Please design the side cover of a worm gearbox. It closes the opening through which the wheel goes in, carries one output bearing, and is also a face that the driven machine bolts to. Measure z outward from the wheel's middle plane, on the output axis.

- Housing: joint face at z = 40, 162 mm across, with a 134 mm bore and eight M8 threads on a 147 mm circle, the first 22.5 degrees off the worm's direction.
- Bearing: 50 x 80 x 16, from z = 30 to 46. It brings up to 4.8 kN radially and 1.6 kN outward.
- Seal: 50 x 72 x 8, outside the bearing.
- Machine: flat face at z = 57, 95 mm spigot to z = 60, eight M8 on 115, the first in the worm's direction. It may take the whole 474 Nm reaction.

Oil inside, hosing outside. We need 20,000 a year.

The bearing has to run true to both the housing and the machine's spigot, so one die casting in A380 carries all three, turned on both sides.

Inside, a 133.9 mm spigot enters the housing by 10 mm and has an O-ring groove 2 mm deep. The 80 mm bearing seat ends in a shoulder at z = 46, which takes the outward thrust. Beyond it the bore is 72 mm for the seal, with a 30 degree lead-in so that the rubber is not cut.

The rim is 8 mm thick, with four ears that hold two screws each. M8 socket heads on it end at z = 56, 1 mm below the machine's face. The mounting face is scalloped to make room for them.

The eight M8 threads are 14 mm deep. Their holes are cored, and pockets between them stop the face from becoming a thick lump that would shrink and leave pores.

CAD program (CadQuery, mm):

```python
"""Output cover."""

import cadquery as cq
from math import atan, copysign, cos, degrees, radians, sin, sqrt, tan


def ring(circle, count, start=0):
    """Places evenly spaced on a circle of that diameter."""
    return [(circle / 2 * cos(a), circle / 2 * sin(a)) for a in (radians(start + k * 360 / count) for k in range(count))]


def stepped(start, z, steps, end, lead=None, edge=0.5):
    """Turned outline: a face from diameter start at z, chamfered steps (diameter, to z), and a face to diameter end. The first may have a lead-in (rise, length)."""
    points = [(start / 2, z)]
    for d, to in steps:
        rise = d / 2 - points[-1][0]
        c, run = lead or [edge if abs(rise) > 2 * edge else abs(rise)] * 2
        points += [(d / 2 - copysign(c, rise), z), (d / 2, z + copysign(run, to - z)), (d / 2, to)]
        z, lead = to, None
    return list(dict.fromkeys((round(r, 4), round(h, 4)) for r, h in points + [(end / 2, z)]))


STOCK, BORE_STOCK = 0.5, 0.6  # on a cast face, on a cast diameter
PITCH = {3: 0.5, 4: 0.7, 5: 0.8, 6: 1, 8: 1.25, 16.66: 1.337, 20: 1.5}
CLEAR = {3: 3.4, 4: 4.5, 5: 5.5, 6: 6.6, 8: 9}
GROOVE_DEPTH = 2
GROOVE_WIDTH = 3.15
BORE_LEAD = (0.8, 0.8 / tan(radians(30)))
BEARINGS = {6010: (50, 80, 16), 7305: (25, 62, 17), 7206: (30, 62, 16), 6004: (20, 42, 12), 6001: (12, 28, 8), 6202: (15, 35, 11), 637: (7, 26, 9)}
FACE, SPIGOT, HUB_END, STAR, FACE_THREAD = 57, 95, 60, 137, 14
FACE_CIRCLE, COVER_CIRCLE, NOTCH_CIRCLE = 115, 147, 152
FACE_HOLES, COVER_SCREWS = ring(FACE_CIRCLE, 8), ring(COVER_CIRCLE, 8, 22.5)
JOINT = 40
COVER_TOP = 48
COVER_SPIGOT = 134
COVER_ROOM = 162
OUTPUT_SEAT = 30
OUTPUT_SHOULDER = 46
OUTPUT_SEAL = 72
OUTPUT_BORE = BEARINGS[6010][1]
OUTPUT_FACE = stepped(OUTPUT_SEAL - 4, HUB_END, [(SPIGOT - 0.02, FACE)], STAR + 4)
COVER_BORE = stepped(90, OUTPUT_SEAT, [(OUTPUT_BORE, OUTPUT_SHOULDER), (OUTPUT_SEAL, HUB_END + 1)], OUTPUT_SEAL - 4)
COVER_INSIDE = stepped(86, OUTPUT_SEAT, [(COVER_SPIGOT - 0.1, JOINT)], COVER_ROOM + 8)
COVER_GROOVE = 33


def lean(depth, inside=False):
    """How far a die-cast wall leans over its depth."""
    return sqrt(abs(depth)) / (5.8 if inside else 10)


def draft(depth, inside=False):
    return degrees(atan(lean(depth, inside) / abs(depth)))


def turned(outline):
    return cq.Workplane("XZ").polyline(outline).close().revolve(360, (0, 0, 0), (0, 1, 0))


def rod(d, z0, z1, d1=None):
    return turned([(0, z0), (d / 2, z0), ((d1 or d) / 2, z1), (0, z1)])


def tube(bore, d, z0, z1):
    return turned([(bore / 2, z0), (d / 2, z0), (d / 2, z1), (bore / 2, z1)])


def boss(d, root, tip):
    """A cast boss, d across at its tip."""
    return rod(d, tip, root, d + 2 * lean(tip - root))


def core(d, mouth, floor):
    """A cast hole, d across at its mouth."""
    return rod(d, mouth, floor, d - 2 * lean(mouth - floor, True))


def skim(outline, way):
    """What the lathe takes off a casting, from the side way (+1 or -1)."""
    far = outline[0][1] + 3 * way
    return turned(outline + [(outline[-1][0], far), (outline[0][0], far)])


def tap_drill(d):
    return round(d - PITCH[d] + 0.01, 1)


def drill_depth(d, depth):
    return depth + 1.6 * PITCH[d]


def tapped(d, depth):
    r, floor = tap_drill(d) / 2, -drill_depth(d, depth)
    return turned([(0, 1), (d / 2, 1), (d / 2, -depth), (r, -depth), (r, floor), (0, floor - r / tan(radians(70)))])


def lead_in(d, z, way):
    """Outline of the cone at the mouth z of a bore, which looks toward way (+1 or -1)."""
    return [(d / 2 + BORE_LEAD[0], z), (d / 2, z - way * BORE_LEAD[1])]


def mouth(d, z, way):
    outline = lead_in(d, z, way)
    return turned([(0, z), *outline, (0, outline[-1][1])])


def pilot(d, depth):
    """A cored lead for a drill of that size, which keeps its boss from being a lump."""
    return core(d - 0.3, STOCK, -depth)


def tap_pilot(d, depth):
    return pilot(tap_drill(d), drill_depth(d, depth))


def at(shape, places, z=0):
    """Copies of a shape at places on the level z."""
    return cq.Workplane().newObject([shape.translate((x, y, z)).val() for x, y in places])


def around(shape, count, start=0):
    return cq.Workplane().newObject(
        [shape.rotate((0, 0, 0), (0, 0, 1), start + k * 360 / count).val() for k in range(count)]
    )


def drafted(sketch, z0, z1, inside=False):
    """A cast wall or pocket that has the sketch's outline at z0 and narrows toward z1."""
    wall = cq.Workplane().placeSketch(sketch).extrude(abs(z1 - z0), taper=draft(z1 - z0, inside))
    if z1 < z0:
        wall = wall.mirror("XY")
    return wall.translate((0, 0, z0))


def bent_slot(circle, width, angle):
    """Outline of a round-ended slot along a circle, centred on +x."""
    r, w = circle / 2, width / 2
    c, s = cos(radians(angle / 2)), sin(radians(angle / 2))
    return (
        cq.Workplane()
        .moveTo((r + w) * c, -(r + w) * s)
        .threePointArc((r + w, 0), ((r + w) * c, (r + w) * s))
        .threePointArc((r * c - w * s, r * s + w * c), ((r - w) * c, (r - w) * s))
        .threePointArc((r - w, 0), ((r - w) * c, -(r - w) * s))
        .threePointArc((r * c - w * s, -r * s - w * c), ((r + w) * c, -(r + w) * s))
        .wire()
        .val()
    )


def bent_core(circle, width, angle, mouth, floor):
    """A cast round-ended slot along a circle, centred on +x, of that width at its mouth."""
    r, w = circle / 2, width / 2
    tip = w - lean(mouth - floor, True)
    middle = (
        cq.Workplane("XZ")
        .polyline([(r - w, mouth), (r + w, mouth), (r + tip, floor), (r - tip, floor)])
        .close()
        .revolve(angle, (0, 0, 0), (0, 1, 0))
        .rotate((0, 0, 0), (0, 0, 1), -angle / 2)
    )
    end = (
        cq.Workplane("XZ")
        .polyline([(r, mouth), (r + w, mouth), (r + tip, floor), (r, floor)])
        .close()
        .revolve(180, (r, 0, 0), (r, 1, 0))
        .rotate((0, 0, 0), (0, 0, 1), angle / 2)
    )
    return middle.union(end).union(end.mirror("XZ"))


def output_boss():
    """The scalloped mounting face with its spigot."""
    star = (
        cq.Sketch()
        .circle(STAR / 2 + 0.3)
        .parray(NOTCH_CIRCLE / 2, 22.5, 360, 8)
        .circle(14.7, mode="s")
        .reset()
        .vertices()
        .filter(lambda v: abs(v.Center().y) > 1)
        .fillet(2.5)
    )
    return drafted(star, COVER_TOP, FACE + STOCK).union(boss(SPIGOT + BORE_STOCK, FACE, HUB_END + STOCK))


def output_cores(wall):
    """Pockets in the mounting face, the groove in its spigot, the bearing seat and the pockets round it."""
    outer = (
        cq.Sketch()
        .polygon([(0, 0), *ring(2 * STAR, 16)[:2], (0, 0)])
        .circle(STAR / 2 - 3, mode="i")
        .circle(50, mode="s")
        .parray(NOTCH_CIRCLE / 2, 22.5, 360, 1)
        .circle(18, mode="s")
        .reset()
        .parray(108 / 2, 22.5, 360, 1)
        .circle(4.4, mode="s")
        .reset()
        .rect(2 * STAR, 14.5, mode="s")
        .vertices()
        .fillet(1)
    )
    inner = (
        cq.Sketch()
        .circle(wall)
        .parray(FACE_CIRCLE / 2 + 6, 0, 360, 8)
        .slot(12, 12, mode="s")
        .reset()
        .vertices()
        .filter(lambda v: v.Center().Length > wall - 1)
        .fillet(1.5)
    )
    pocket = drafted(outer, FACE + STOCK, COVER_TOP + 1.5, True)
    inside, floor = OUTPUT_SEAT - STOCK, COVER_TOP - 2
    hollow = (
        drafted(inner, inside, floor, True)
        .union(core(2 * wall + 0.2, inside, JOINT - 2))
        .cut(boss(88, floor, inside))
    )
    return [
        around(pocket, 8),
        around(pocket.mirror("XZ"), 8),
        hollow,
        at(core(5, floor, FACE - 4), ring(95, 16)),
        at(tap_pilot(8, FACE_THREAD), FACE_HOLES, FACE),
        around(bent_core(81, 3.5, 81, HUB_END + STOCK, COVER_TOP + 1), 4, 45),
        core(BEARINGS[6010][1] - BORE_STOCK, inside, OUTPUT_SHOULDER - STOCK),
        core(OUTPUT_SEAL - BORE_STOCK, HUB_END + STOCK, OUTPUT_SHOULDER - STOCK),
    ]


def cover_reliefs():
    """Under the rim, beside the tapped holes."""
    return around(bent_core(144, 8.4, 14, JOINT - STOCK, COVER_TOP - 3), 8)


def output_cover_casting():
    ears = cq.Sketch().circle(STAR / 2 + 1.5)
    for angle in (0, 90, 180, 270):
        ears = ears.face(bent_slot(COVER_CIRCLE, 14.4, 45), angle)
    ears = ears.clean().vertices().filter(lambda v: v.Center().Length < COVER_CIRCLE / 2).fillet(4)
    casting = (
        drafted(ears, JOINT - STOCK, COVER_TOP)
        .union(boss(COVER_SPIGOT + BORE_STOCK, JOINT, OUTPUT_SEAT - STOCK))
        .union(output_boss())
    )
    for feature in [*output_cores(61.8), cover_reliefs()]:
        casting = casting.cut(feature)
    return casting


def o_ring_groove(d, z):
    return tube(d - 2 * GROOVE_DEPTH, d + 1, z, z + GROOVE_WIDTH)


result = (
    output_cover_casting()
    .cut(skim(OUTPUT_FACE, 1))
    .cut(skim(COVER_INSIDE, -1))
    .cut(skim(COVER_BORE, -1))
    .cut(mouth(OUTPUT_SEAL, HUB_END, 1))
    .cut(o_ring_groove(COVER_SPIGOT, COVER_GROOVE))
    .cut(at(tapped(8, FACE_THREAD), FACE_HOLES, FACE))
    .cut(at(rod(CLEAR[8], JOINT - 1, COVER_TOP + 1), COVER_SCREWS))
)
```
